- A replaceable hard skin over the port bow quarter of a boat's deck, where ropes and boots scuff it. It is repainted in each customer's colour.
- Datum: centreline and mid-length; heights from the hull seam.
- Lies on the curved ASA deck, which grows 3.5 mm a metre from fitting to full sun.
- Neighbours: bay rim 135 mm off centre at 2,069 forward and 367 mm at 1,555 forward, 205 mm up; a service lid reaching 152 mm off centre; the bow panel, from 2,600 mm forward at 240 mm off centre to 2,490 mm at 338 mm; the next side panel from 1,885 mm forward.
- The deck has tapped M6 holes and no access from below.
- Spray and standing salt water.
- 10 a year.

A wear skin that is taken off and repainted should be thin, tough and proof against salt. 5052-H32 sheet, 2.28 mm thick, is pressed to the deck's curve, then trimmed, pierced and painted.

The panel is about 0.88 m long. Aluminium grows 0.9 mm a metre where the deck grows 3.5, so the two part by 2.6 x 0.88 = 2.3 mm, or 1.15 mm each way from the middle. Holes of 9 mm round M6 screws leave 1.5 mm each way, so the panel can be screwed straight to the deck all round.

There are 31 screws, 23 round the shaped edges and eight along the lower edge, to hold the thin sheet down on a double curve.

The outline is a few fair curves that follow the rim and pass round the lid. Its lower edge stops 10 mm above the seam.

The part in CadQuery (millimetres):

```python
"""Port fore panel. The bow points to -y and port is +x; the hull seam lies at z = SHEER, not at 0."""

import math
import cadquery as cq

SHEER = 1095
RIM = 1300
DECK_WALL = 13
LAP_DRAFT = 1.5
KNUCKLE = 20
SNUG = 0.05
DECK = ((SHEER, 1152, 1195, RIM), (
    ((0, -3034), (0, -3008), (0, -2861), (0, -2168)),
    ((106, -2900), (104, -2878), (88, -2661), (50, -2158)),
    ((256, -2670), (252, -2653), (201, -2405), (130, -2087)),
    ((446, -2282), (438, -2269), (317, -2053), (237, -1907)),
    ((622, -1883), (611, -1871), (436, -1668), (368, -1585)),
    ((740, -1234), (729, -1227), (548, -1116), (492, -1082)),
    ((783, -378), (771, -378), (598, -389), (558, -390)),
    ((798, 407), (784, 403), (599, 358), (546, 346)),
    ((801, 1214), (788, 1205), (600, 1076), (548, 1034)),
    ((789, 1962), (777, 1945), (599, 1699), (517, 1587)),
    ((768, 2627), (756, 2597), (586, 2166), (470, 1857)),
    ((716, 2981), (703, 2945), (545, 2492), (358, 1958)),
    ((384, 2989), (379, 2960), (327, 2663), (208, 2021)),
    ((0, 2996), (0, 2967), (0, 2804), (0, 2050))))
PANEL_T = 2.28
PANEL_LOW = SHEER + 10
PANEL_IN = DECK_WALL + SNUG  # a panel's faces, measured from the moulding line
PANEL_OUT = PANEL_IN + PANEL_T
PANEL_HOLE = 9
FORE_PANEL = (((358, -1680), (303, -1835), (242, -1990), (176, -2128)),
              ((176, -2128), (180, -2270), (183, -2400), (193, -2500), (213, -2548), (240, -2560), (275, -2538), (325, -2478), (378, -2400), (450, -2340)),
              ((450, -2340), (720, -2000)), ((720, -2000), (690, -1750)),
              ((690, -1750), (613, -1840), (566, -1909), (507, -1971), (449, -1990), (410, -1955), (385, -1871), (370, -1761), (364, -1684)), ((364, -1684), (358, -1680)))
FORE_SCREWS = ((352, -1745), (330, -1806), (308, -1865), (285, -1924), (259, -1985), (231, -2048), (199, -2116), (196, -2181), (197, -2246), (198, -2312), (200, -2381),
               (204, -2447), (212, -2508), (240, -2540), (278, -2506), (316, -2460), (354, -2408), (530, -1976), (486, -2007), (437, -2010), (393, -1958), (372, -1890), (360, -1822))
FORE_SCREW_ROW = (-2350, -1915, 8, PANEL_LOW + 17)  # along the lower edge: from y, to y, how many, z


def spread(first, last, count):
    return [first + (last - first) * k / (count - 1) for k in range(count)]


def blend(rows, u):
    """The point at u on the closed uniform cubic B-spline with these control rows."""
    k, t = math.floor(u), u % 1
    weights = ((1 - t) ** 3, 3 * t ** 3 - 6 * t * t + 4, -3 * t ** 3 + 3 * t * t + 3 * t + 1, t ** 3)
    return [sum(w * rows[(k - 1 + i) % len(rows)][c] for i, w in enumerate(weights)) / 6 for c in range(len(rows[0]))]


def both_sides(half):
    """A port half from centreline to centreline, continued round the starboard side."""
    return [*half, *((-x, y) for x, y in half[-2:0:-1])]


CONTROL_RINGS = [both_sides([row[k] for row in DECK[1]]) for k in range(4)]


def moulding(u, v):
    """The moulding line: u runs round the boat (0 bow, 13 stern), v from the sheer (0) to the rim (1), and straight on beyond.

    About v = 0 it turns through the knuckle into the lap, which is upright but for its draft.
    """
    rise = 3 * (DECK[0][1] - DECK[0][0])
    knuckle = KNUCKLE / abs(rise)
    turn = v / knuckle
    along = max(v, 0) if abs(turn) > 1 else knuckle * (3 + 8 * turn + 6 * turn ** 2 - turn ** 4) / 16
    t, lap = min(along, 1), (v - along) * rise
    weights = ((1 - t) ** 3, 3 * t * (1 - t) ** 2, 3 * t * t * (1 - t), t ** 3)
    slopes = (-3 * (1 - t) ** 2, 3 * (1 - t) * (1 - 3 * t), 3 * t * (2 - 3 * t), 3 * t * t)
    points = [(*blend(ring, u), z) for ring, z in zip(CONTROL_RINGS, DECK[0])]
    x, y, z = (sum((w + s * (along - t)) * p[c] for w, s, p in zip(weights, slopes, points)) for c in range(3))
    if not lap:
        return [x, y, z]
    (x0, y0), (x1, y1) = (blend(CONTROL_RINGS[0], u + step) for step in (-1e-3, 1e-3))
    out = abs(lap) * math.tan(math.radians(LAP_DRAFT)) / math.hypot(x1 - x0, y1 - y0)
    return [x + out * (y1 - y0), y - out * (x1 - x0), z + lap]


def skin_point(u, v, off):
    """The point that lies off outside the moulding line, and the outward normal there."""
    p, step = moulding(u, v), 1e-5
    a, b = ([(q - r) / step for q, r in zip(moulding(u + du, v + dv), p)] for du, dv in ((step, 0), (0, step)))
    n = [a[i - 2] * b[i - 1] - a[i - 1] * b[i - 2] for i in range(3)]
    n = [c / math.copysign(math.hypot(*n), b[2]) for c in n]
    return [q + off * c for q, c in zip(p, n)], n


def level(u, off, z):
    """The v at which that skin reaches the height z."""
    v = (z - DECK[0][0]) / (DECK[0][3] - DECK[0][0])
    for _ in range(12):
        here, there = (skin_point(u, w, off)[0][2] for w in (v, v + 1e-3))
        if abs(z - here) < 1e-4:
            break
        v += (z - here) * 1e-3 / (there - here)
    return v


COARSE_GRID = [(u, v, moulding(u, v)) for u in spread(0.05, 12.95, 53) for v in spread(0.02, 0.98, 13)]


def skin_at(off, x=None, y=None, z=None, head=0):
    """The point of a skin that has two given coordinates (to port, if x is sought), and the normal there.

    Where the skin is hollow, the middle of a flat head of that diameter stands a little off it.
    """
    (i, a), (j, b) = [(k, c) for k, c in enumerate((x, y, z)) if c is not None]
    u, v = min(COARSE_GRID, key=lambda g: math.hypot(g[2][i] - a, g[2][j] - b))[:2]
    for _ in range(30):
        p, n = skin_point(u, v, off)
        if math.hypot(p[i] - a, p[j] - b) < 1e-3:
            break
        pu, pv = skin_point(u + 1e-3, v, off)[0], skin_point(u, v + 1e-3, off)[0]
        m = [(q[k] - p[k]) * 1e3 for k in (i, j) for q in (pu, pv)]
        det = m[0] * m[3] - m[1] * m[2]
        u += max(-0.3, min(0.3, ((a - p[i]) * m[3] - (b - p[j]) * m[1]) / det))
        v += max(-0.1, min(0.1, ((b - p[j]) * m[0] - (a - p[i]) * m[2]) / det))
    p, n = cq.Vector(*p), cq.Vector(*n)
    near = [cq.Vector(*skin_point(u, v + step, off)[0]) - p for step in (-0.02, 0.02)]
    return p + n * max(0, *(q.dot(n) * (head / 2 / q.Length) ** 2 for q in near)), n


ROUND_BOAT, PATCH = spread(13, 39, 131)[:-1], 10


def strakes(points):
    """The same fair closed curve in several lengths, one for each patch of a shell."""
    points = [cq.Vector(*p) for p in points]
    count = len(points)
    cuts = [*range(0, count, PATCH), count]

    def slope(k):
        return (points[k % count - 2] - points[(k + 2) % count] + (points[(k + 1) % count] - points[k % count - 1]) * 8) / 12

    return cq.Wire.assembleEdges([
        cq.Edge.makeSpline([points[k % count] for k in range(a, b + 1)], tangents=[slope(a), slope(b)],
                           parameters=list(range(b - a + 1)), scale=False)
        for a, b in zip(cuts, cuts[1:])])


def skin(off, z0, z1, rings=29):
    """The solid inside the skin that lies off outside the moulding line, from height z0 to z1; its rings lie closest at the knuckle."""
    spans = [(u, level(u, off, z0), level(u, off, z1)) for u in ROUND_BOAT]
    loops = [[skin_point(u, a + (b - a) * t * (0.25 + 0.75 * t), off)[0] for u, a, b in spans] for t in spread(0, 1, rings)]
    for k, z in ((0, z0), (-1, z1)):
        loops[k] = [(x, y, z) for x, y, _ in loops[k]]
    return cq.Solid.makeLoft([strakes(points) for points in loops])


def prism(runs, low, high):
    """A prism whose outline is these runs of points, each a line or one fair curve."""
    outline = cq.Workplane("XY", origin=(0, 0, low)).moveTo(*runs[0][0])
    for run in runs:
        if len(run) > 2:
            outline = outline.spline(run[1:], includeCurrent=True)
        else:
            outline = outline.lineTo(*run[1])
    return outline.close().extrude(high - low)


def panel_screws():
    """Where the panel's screws bear on it, with the normal there."""
    first, last, count, z = FORE_SCREW_ROW
    return ([skin_at(PANEL_OUT, x=x, y=y, head=14) for x, y in FORE_SCREWS]
            + [skin_at(PANEL_OUT, y=y, z=z, head=14) for y in spread(first, last, count)])


def make_port_fore_panel():
    """A panel that lies on the deck, trimmed to an outline in plan and between two heights."""
    panel = (
        prism(FORE_PANEL, PANEL_LOW, RIM - 2)
        .intersect(cq.Workplane(obj=skin(PANEL_OUT, SHEER - 8, RIM + 2)))
        .cut(cq.Workplane(obj=skin(PANEL_IN, SHEER - 9, RIM + 3)))
    )
    holes = [cq.Solid.makeCylinder(PANEL_HOLE / 2, 9 + 3, p + n * 3, n * -1) for p, n in panel_screws()]
    return panel.cut(cq.Workplane(obj=cq.Compound.makeCompound(holes)))


result = make_port_fore_panel()
```
